- Outdoor half of a 400 V bushing on an oil-filled transformer. It keeps a live copper stem (455 A) off the earthed cover and helps to seal the oil in.
- Datum: top of the 6 mm cover plate, z up along the stem's axis.
- Plate hole: 45 mm. A gasket ring, 84 mm outside and 64 mm inside, lies on the plate, squeezed to 4 mm.
- Below the plate an inner insulator has a 47 mm socket, open at z = -8, with its floor at -24. Overlap it by at least 10 mm.
- The stem is 20 mm thick. Its seal, 48 mm outside, bears on this part at z = 58, under a 51 mm cap.
- A cable may pull 250 N sideways at z = 223.
- Rain, dirt and sun, air from -25 to 40 °C; hot oil below. At least 80 mm of surface between gasket and top seal.
- 1,800 a year.

The part must insulate, seal at two faces and stand in rain and sun. Glazed porcelain does that, and a round body can be turned before firing.

Firing leaves up to 3% size error, so the fits are loose: a 43 mm spigot in the 45 mm hole, and a 22 mm bore round the 20 mm stem. Only the two gasket seats need accuracy, and they are ground.

The spigot ends at z = -20. It overlaps the inner socket by 12 mm, so no straight gap leads from stem to plate.

An 89 mm flange covers the gasket. Above a 55 mm waist, a shed of the same 89 mm diameter overhangs by 17 mm and keeps the surface under it drier. Flange, waist and shed give more than 80 mm of surface path.

Even if the porcelain took the whole cable pull, 250 N × 168 mm on the 51 mm neck with its 22 mm bore gives 3.3 MPa, which is low for porcelain.

The part in OpenSCAD (millimetres):

```openscad
// LV insulator.

$fn = 96;

SEAL_GAP = 4;
FIRED_PLAY = 2;  // porcelain strays 3% in the kiln
LV_HOLE = 45;
LV_STEM = 20;
LV_SHED_D = 89;
LV_CAP_D = 51;
LV_TOP = 58;
LV_FOOT_Z = 16;
LV_WAIST_Z = 30;
LV_SHED_Z = [37, 44];
LV_NECK_Z = 55;
LV_SPIGOT_L = 20;

shed = LV_SHED_D / 2;
cap = LV_CAP_D / 2;
spigot = (LV_HOLE - FIRED_PLAY) / 2;
bore = (LV_STEM + FIRED_PLAY) / 2;

function xy(p) = [p[0], p[1]];
function unit(v) = v / norm(v);

// The arc of radius r that rounds corner p between its neighbours a and b.
function rounded(a, p, b, r) =
    let (
        u = unit(a - p),
        v = unit(b - p),
        angle = acos(u * v),
        centre = p + unit(u + v) * r / sin(angle / 2),
        from = p + u * r / tan(angle / 2) - centre,
        start = atan2(from[1], from[0]),
        sweep = sign(cross(v, u)) * (180 - angle),
        steps = ceil($fn * abs(sweep) / 360)
    )
    [for (i = [0 : steps])
        let (t = start + sweep * i / steps)
        centre + r * [cos(t), sin(t)]];

// A face through (u, v) corners; a third number rounds that corner.
module outline(points) {
    n = len(points);
    polygon([
        for (i = [0 : n - 1])
            let (p = points[i])
            each len(p) == 3
                ? rounded(xy(points[(i + n - 1) % n]), xy(p), xy(points[(i + 1) % n]), p[2])
                : [p]
    ]);
}

rotate_extrude()
    outline([
        [bore, -LV_SPIGOT_L],
        [spigot, -LV_SPIGOT_L, 2],
        [spigot, SEAL_GAP],
        [shed, SEAL_GAP, 2],
        [shed, LV_FOOT_Z, 5],
        [cap + 2, LV_WAIST_Z, 3],
        [cap + 2, LV_SHED_Z[0], 3],
        [shed, LV_SHED_Z[0], 3],
        [shed, LV_SHED_Z[1], 4],
        [cap, LV_NECK_Z, 3],
        [cap, LV_TOP],
        [bore, LV_TOP]
    ]);
```
